First segment of a tendon-driven finger, 15 a year. Origin on the rear hinge, x to the tip, z to the back; the front hinge is at x = 32 mm. Both hinges bend 0 to 90°.

Behind is a fork with an 11.5 mm gap, whose palm-side face slopes 52° from the vertical. In front comes an 11 mm tongue with a 4.3 mm radius. Pins are 2.5 mm; the rear one turns in an 11 mm long bush, 4.57 mm across. A spring coil, 7.2 mm across and 7.4 mm long, sits round each pin with a 7 mm leg in either segment.

The 0.6 mm tendon pulls up to 52 N. It slides 5.3 mm below the hinges over a brass bar (4 x 2.5 x 14 mm) at x = 13 and a 2.5 x 10 mm steel pin at x = 19.9.

A soft skin strip is bonded to both flanks, with two 5 mm sensor discs at x = 10 and 22. Its flat cable, 6.5 x 0.1 mm, is glued to the segment's back from x = 0 to 5, 6.1 mm above the rear hinge. A knock puts 294 N on the rear pin. Neighbouring fingers are 22.5 mm away.

A hollow body with a tongue at one end, a fork at the other and blind slots between them is a natural print, so it is sintered in PA12. The seats of bush and pin are printed 0.5 mm small and reamed, since they decide how the finger runs.

The body is about 17.5 mm wide and 20 mm deep. Its rear face slopes 38°, which with the fork's 52° stops the bend at 90°. The front repeats the 52° for the next joint. Upright shoulders above each hinge stop it when straight.

The spring takes 7.9 mm of the tongue's 11, which leaves two eyes of 1.55 mm. The knock pulls each with 147 N over 2 × 2.05 × 1.55 = 6.4 mm², or about 24 MPa once the edges are chamfered, roughly half of what PA12 bears.

The bar's slot is blind, so the bar cannot slide through. Raised lands on the flanks take the skin's adhesive, with small holes that key it, and two flat islands carry the discs.

CAD program (CadQuery, mm):

```python
"""Long phalanx."""

import math
import cadquery as cq

LONG = 32
LONG_ROWS = ((-6, -8.6, 8.6, -13.5, 6.4, 2.6), (14, -8.8, 8.8, -13.5, 6.5, 2.6), (38, -8.4, 8.4, -12, 6.5, 2.6))
REAR_WEDGE = 38
FRONT_WEDGE = 52
BARREL_R, BARREL_GAP = 4.3, 0.3
TONGUE_W, FORK_W, TONGUE_CHAMFER = 11, 11.5, 0.4
PIN_L = 15.6
PIN_HOLE = 2.47
PIN_HEAD_D = 3.5
PIN_SEAT = 7.4
BUSH_HOLE = 4.5
REAM_STOCK = 0.02
LEAD_IN = 0.3
COIL_OUTSIDE = 3.6
LEG = 7
COIL_ROOM_R, COIL_ROOM_W, LEG_RAMP = 3.9, 7.9, (-5.5, -1, 0.85)  # the ramp winds a spring's leg under the fork's roof: from x, to x, rise
CHANNEL_W, CHANNEL_TOP, CHANNEL_FLOOR = 4.8, 2.6, -6.3
TENDON_D = 0.6
MOUTH_W, MOUTH_FLOOR = 3, -11
KEY_W, KEY_H, KEY_L, KEY_R, KEY_PLAY = 4, 2.5, 14, 1.2, 0.4
BAR = (13, 5.3)
KEY_Y = -1
GUIDE_D, GUIDE_L, GUIDE_HOLE = 2.5, 10, 2.7  # ISO 2338
GUIDE = (-12.1, 5.3)
BLOCK_W = 17
PLAY = 0.25  # on each side of what slips into a printed seat
FILM_T = 0.15
SKIN_GAP = 0.1
ISLAND_D = 3.6
ISLAND_FOOT = 0.9
FINGER_DISCS = (10, 22)
LANDS = (7.5, 24.5)
LAND_TURNS, LAND_FOOT, KEYING_D, KEYING_DEPTH, KEYING_TURN, KEYING_EDGE = (12, 48), 1.2, 1.5, 1.5, 28, 2
DISC_TURN = 130
RIBBON_Z = 6.1
RIBBON_BOND = 5
RIBBON_WAY_W = 7.7


def row_at(rows, x):
    """The row at x, on curves that pass through the given rows and never overshoot them."""
    x = min(max(x, rows[0][0]), rows[-1][0])
    k = min(sum(r[0] <= x for r in rows), len(rows) - 1) - 1
    rates = [[(v - u) / (b[0] - a[0]) for u, v in zip(a, b)] for a, b in zip(rows, rows[1:])]
    slopes = [rates[0], *([2 * p * q / (p + q) if p * q > 0 else 0 for p, q in zip(a, b)] for a, b in zip(rates, rates[1:])), rates[-1]]
    h = rows[k + 1][0] - rows[k][0]
    t = (x - rows[k][0]) / h
    return tuple((1 + 2 * t) * (1 - t) ** 2 * a + t * (1 - t) ** 2 * h * p + t * t * (3 - 2 * t) * b + t * t * (t - 1) * h * q
                 for a, b, p, q in zip(rows[k], rows[k + 1], slopes[k], slopes[k + 1]))[1:]


def steps(first, last, count):
    return [first + (last - first) * k / count for k in range(count + 1)]


def on_oval(a, b, n, t):
    c, s = math.cos(t), math.sin(t)
    r = (abs(c) ** n + abs(s) ** n) ** (-1 / n)
    return a * r * c, b * r * s


def quarter_run(a, b, n):
    points = [on_oval(a, b, n, t) for t in steps(0, math.pi / 2, 40)]
    run = [0]
    for p, q in zip(points, points[1:]):
        run.append(run[-1] + math.dist(p, q))
    return run


def around(row, turn, off=0.0):
    """The point (y, z) of a row, turn degrees of its girth from +y over the top, and off outside it."""
    y0, y1, z0, z1, n = row
    mid = (z0 + z1) / 2
    turn = (turn + 180) % 360 - 180
    a, b = (y1 - y0) / 2, z1 - mid if turn >= 0 else mid - z0
    run = quarter_run(a, b, n)
    length = run[-1] * (1 - abs(abs(turn) - 90) / 90)
    k = min(sum(v <= length for v in run), 40) - 1
    y, z = on_oval(a, b, n, (k + (length - run[k]) / (run[k + 1] - run[k])) * math.pi / 80)
    out = (abs(y / a) ** (n - 1) / a, abs(z / b) ** (n - 1) / b)
    y, z = (v + off * w / math.hypot(*out) for v, w in zip((y, z), out))
    return (y0 + y1) / 2 + math.copysign(y, 90 - abs(turn)), mid + math.copysign(z, turn)


def skin(x, turn, off=0.0):
    return cq.Vector(x, *around(row_at(LONG_ROWS, x), turn, off))


def curve(points, closed=False):
    return cq.Edge.makeSpline(points, periodic=closed, parameters=list(range(len(points) + closed)))


def limb():
    """A solid through closed sections."""
    stations = steps(LONG_ROWS[0][0], LONG_ROWS[-1][0], 8)
    sections = [cq.Wire.assembleEdges([curve([skin(x, turn) for turn in steps(-90, 270, 20)[:-1]], True)]) for x in stations]
    return cq.Workplane(obj=cq.Solid.makeLoft(sections))


def slab(x0, x1, y0, y1, z0, z1):
    return cq.Workplane("XY").box(x1 - x0, y1 - y0, z1 - z0, centered=False).translate((x0, y0, z0))


def rod(r, y0, y1, x=0, z=0):
    """A cylinder along y."""
    return cq.Workplane("XZ", origin=(x, y1, z)).circle(r).extrude(y1 - y0)


def tan(degrees):
    return math.tan(math.radians(degrees))


def tongue_room():
    """What a phalanx gives up round its rear hinge, beside the tongue, for the fork's cheeks."""
    return rod(BARREL_R + BARREL_GAP, -BLOCK_W, BLOCK_W).cut(cq.Workplane("XY").box(20, TONGUE_W, 20))


def seat(d, width, run_out, stock):
    """A hole along y before it is reamed, with a lead-in at each end of its width."""
    r, mouth, half = (d - stock) / 2, d / 2 + LEAD_IN + 0.1, width / 2
    side = [(r, half + 0.1 - (mouth - r)), (mouth, half + 0.1), (mouth, half + run_out), (0, half + run_out)]
    outline = [(radius, -y) for radius, y in side[::-1]] + side
    return cq.Workplane("XY").polyline(outline).close().revolve(360, (0, 0, 0), (0, 1, 0))


def spring_room():
    """Round a hinge, in fork and tongue alike: the spring's legs bear on its roof."""
    return slab(-LEG - 1, LEG + 1, -COIL_ROOM_W / 2, COIL_ROOM_W / 2, -BARREL_R - BARREL_GAP / 2, COIL_OUTSIDE)


def fork_room(stock):
    """Room for tongue, spring and hinge pin, the guide pin's blind hole, and the slot in which the tendon swings down from it."""
    x, depth = GUIDE
    ramp_from, ramp_to, rise = LEG_RAMP
    ramp = (
        cq.Workplane("XZ", origin=(0, COIL_ROOM_W / 2, 0))
        .polyline([(ramp_from, 0), (ramp_to, 0), (ramp_to, COIL_OUTSIDE + rise), (ramp_from, COIL_OUTSIDE)])
        .close()
        .extrude(COIL_ROOM_W)
    )
    return (
        rod(BARREL_R + BARREL_GAP, -FORK_W / 2, FORK_W / 2)
        .union(seat(PIN_HOLE, PIN_L, 6, stock).translate((0, PIN_SEAT - PIN_L / 2, 0)))
        .union(spring_room())
        .union(rod(PIN_HEAD_D / 2 + PLAY, PIN_SEAT, PIN_SEAT + 6))
        .union(ramp)
        .union(slab(x + 0.4, 2, -MOUTH_W / 2, MOUTH_W / 2, -20, -COIL_ROOM_R))
        .union(slab(x - 2, 2, -MOUTH_W / 2, MOUTH_W / 2, -depth - 1, -COIL_ROOM_R))
        .union(rod(GUIDE_HOLE / 2, -GUIDE_L / 2, 1.5 * GUIDE_L, x, -depth - (TENDON_D + GUIDE_D) / 2))
    )


def channel(first, last):
    """The hollow of a phalanx: the tendon runs along its floor."""
    return (
        slab(first, last, -CHANNEL_W / 2, CHANNEL_W / 2, CHANNEL_FLOOR, CHANNEL_TOP)
        .edges("|X").edges("<Z").fillet(CHANNEL_W / 3)
    )


def barrel():
    return rod(BARREL_R, -TONGUE_W / 2, TONGUE_W / 2).edges("%CIRCLE").chamfer(TONGUE_CHAMFER)


def tongue_holes(stock):
    """Channel, coil room, bush seat, the tendon's mouth and the bar's blind slot."""
    key_x, depth = BAR
    section = cq.Sketch().rect(KEY_W + KEY_PLAY, KEY_H + KEY_PLAY).vertices().fillet(KEY_R + KEY_PLAY / 2)
    key_z = -depth - (TENDON_D + KEY_H) / 2 + KEY_PLAY / 2  # the bar lies on the slot's floor
    slot = cq.Workplane("XZ", origin=(key_x, KEY_Y + KEY_L / 2, key_z)).placeSketch(section).extrude(2 * KEY_L)
    return (
        channel(-2 * BARREL_R, LONG + 10)
        .union(spring_room())
        .union(seat(BUSH_HOLE, TONGUE_W, 0.2, stock))
        .union(slab(0, key_x - KEY_W / 2 + 0.4, -MOUTH_W / 2, MOUTH_W / 2, MOUTH_FLOOR, CHANNEL_FLOOR + 1))
        .union(slot)
    )


def islands():
    """The flat tops on a phalanx that carry its humidity discs, z outward."""
    def point(x, aside=0):
        return skin(x, DISC_TURN + aside, SKIN_GAP + FILM_T)
    slopes = [(x, point(x + 0.5) - point(x - 0.5), point(x, 2) - point(x, -2)) for x in FINGER_DISCS]
    return [cq.Plane(point(x), along, across.cross(along)) for x, along, across in slopes]


def shell_over(stations, edges, count, inside, outside):
    """A layer between two offsets of the skin; edges gives its first and last degree."""
    sections = []
    for s in stations:
        inner, outer = ([skin(s, turn, off) for turn in steps(*edges, count)] for off in (inside, outside))
        sections.append(cq.Wire.assembleEdges([
            curve(inner), cq.Edge.makeLine(inner[-1], outer[-1]), curve(outer[::-1]), cq.Edge.makeLine(outer[0], inner[0])]))
    return cq.Workplane(obj=cq.Solid.makeLoft(sections))


def lands():
    """The two raised faces of a phalanx that its strip is bonded to, and the mouths of their keying holes, z outward."""
    (first, last), (low, high) = LANDS, LAND_TURNS
    faces = [shell_over(steps(first, last, 4), turns, 4, -LAND_FOOT, SKIN_GAP) for turns in ((low, high), (180 - high, 180 - low))]
    return faces, [cq.Plane(skin(x, turn), normal=skin(x, turn, 1) - skin(x, turn))
                   for x in (first + KEYING_EDGE, last - KEYING_EDGE) for turn in (KEYING_TURN, 180 - KEYING_TURN)]


def ribbon_seat(length):
    return slab(-1, length, -RIBBON_WAY_W / 2, RIBBON_WAY_W / 2, RIBBON_Z, 2 * RIBBON_Z)


stock = REAM_STOCK  # the seats are drawn before the reamer's last 0.02; for the print, put 0.5 here

deep = min(16, LONG / (tan(REAR_WEDGE) + tan(FRONT_WEDGE)))
bonded, keying = lands()

part = (
    cq.Workplane("XZ", origin=(0, BLOCK_W, 0))
    .polyline([(0, 12), (0, 0), (deep * tan(REAR_WEDGE), -deep), (LONG, 0), (LONG, 12)])
    .close()
    .extrude(2 * BLOCK_W)
    .edges("|Y").edges("<Z").fillet(2)
    .union(rod(BARREL_R, -BLOCK_W, BLOCK_W, LONG))  # cheeks
    .intersect(limb())
)
for face in bonded:
    part = part.union(face)
for plane in keying:
    part = part.cut(cq.Workplane(plane).workplane(offset=-KEYING_DEPTH).circle(KEYING_D / 2).extrude(2 * KEYING_DEPTH))
for plane in islands():
    part = part.union(cq.Workplane(plane).circle(ISLAND_D / 2).extrude(-2 * ISLAND_FOOT))

part = (
    part.cut(fork_room(stock).translate((LONG, 0, 0)))
    .cut(ribbon_seat(RIBBON_BOND + 2 * PLAY))
    .union(barrel())
    .cut(tongue_room())
    .cut(tongue_holes(stock))
)

result = part
```
